- The hinged lower end of an antenna mast on a drone: upright in flight, folded 90 degrees to one side for transport.
- It stands in a fork with 8.4 mm between its ears. The hinge is an M3 screw through the ears, 4 mm above the fork's flat floor.
- The mast is a 3.9 mm rod, bonded in on the upright axis above the hinge.
- A 45 g antenna sits about 120 mm above the hinge. Allow 3 g, or about 0.2 N·m with the mast's own weight.
- Both end positions must be definite. The user slackens the screw with a key.
- 3,000 are needed a year.

Square bar already has the flat faces that this hinge needs, so I saw the knuckle from 8 x 8 mm aluminium and machine only its foot and holes, and round its four long edges to 1 mm.

The hinge hole is 4 mm above the square heel and 4 mm from each side. Upright, the heel stands flat on the fork's floor; folded, a side face lies flat on it. Of the lower edges, only the one on the folding side is rounded, to 4 mm, so that the knuckle can roll over it. The opposite edge stays square and stops it going the other way.

The hinge hole is threaded M3, so the screw draws the knuckle hard against one ear. Friction there is what holds the mast against folding. At 30 mm long there is room for a 4 mm blind hole, 15 mm deep, which gives the rod 184 mm² of bond and ends well above the screw.

The part in FreeCAD (millimetres):

```python
"""Mast knuckle. Its heel stands on the fork's floor; it folds over its rounded toe until it lies on its side."""

import FreeCAD as App
import Part
from FreeCAD import Vector

Y = Vector(0, 1, 0)
Z = Vector(0, 0, 1)

KNUCKLE_W, KNUCKLE_L, KNUCKLE_EDGE, MAST_SEAT = 8, 30, 1, 15
MAST_D = 4
KNUCKLE_HOLES = [
    Part.makeCylinder(3 / 2, KNUCKLE_W, Vector(0, KNUCKLE_W / 2, KNUCKLE_W / 2), -Y),  # the screw draws the knuckle against one ear
    Part.makeCylinder(MAST_D / 2, MAST_SEAT, Vector(0, 0, KNUCKLE_L), -Z),
    Part.makeCone(MAST_D / 2, 0, 0.3 * MAST_D, Vector(0, 0, KNUCKLE_L - MAST_SEAT), -Z),
]

part = Part.makeBox(KNUCKLE_W, KNUCKLE_W, KNUCKLE_L, Vector(-KNUCKLE_W / 2, -KNUCKLE_W / 2, 0))
uprights = [e for e in part.Edges if abs(e.Length - KNUCKLE_L) < 1e-6]
part = part.makeFillet(KNUCKLE_EDGE, uprights)

side_view = Part.makeBox(KNUCKLE_W, 2 * KNUCKLE_W, KNUCKLE_L, Vector(-KNUCKLE_W / 2, -KNUCKLE_W, 0))
toe = [e for e in side_view.Edges if e.CenterOfMass.distanceToPoint(Vector(KNUCKLE_W / 2, 0, 0)) < 1e-6]
part = part.common(side_view.makeFillet(KNUCKLE_W / 2, toe))

part = part.cut(KNUCKLE_HOLES)

result = part.removeSplitter()
Part.show(result)
```
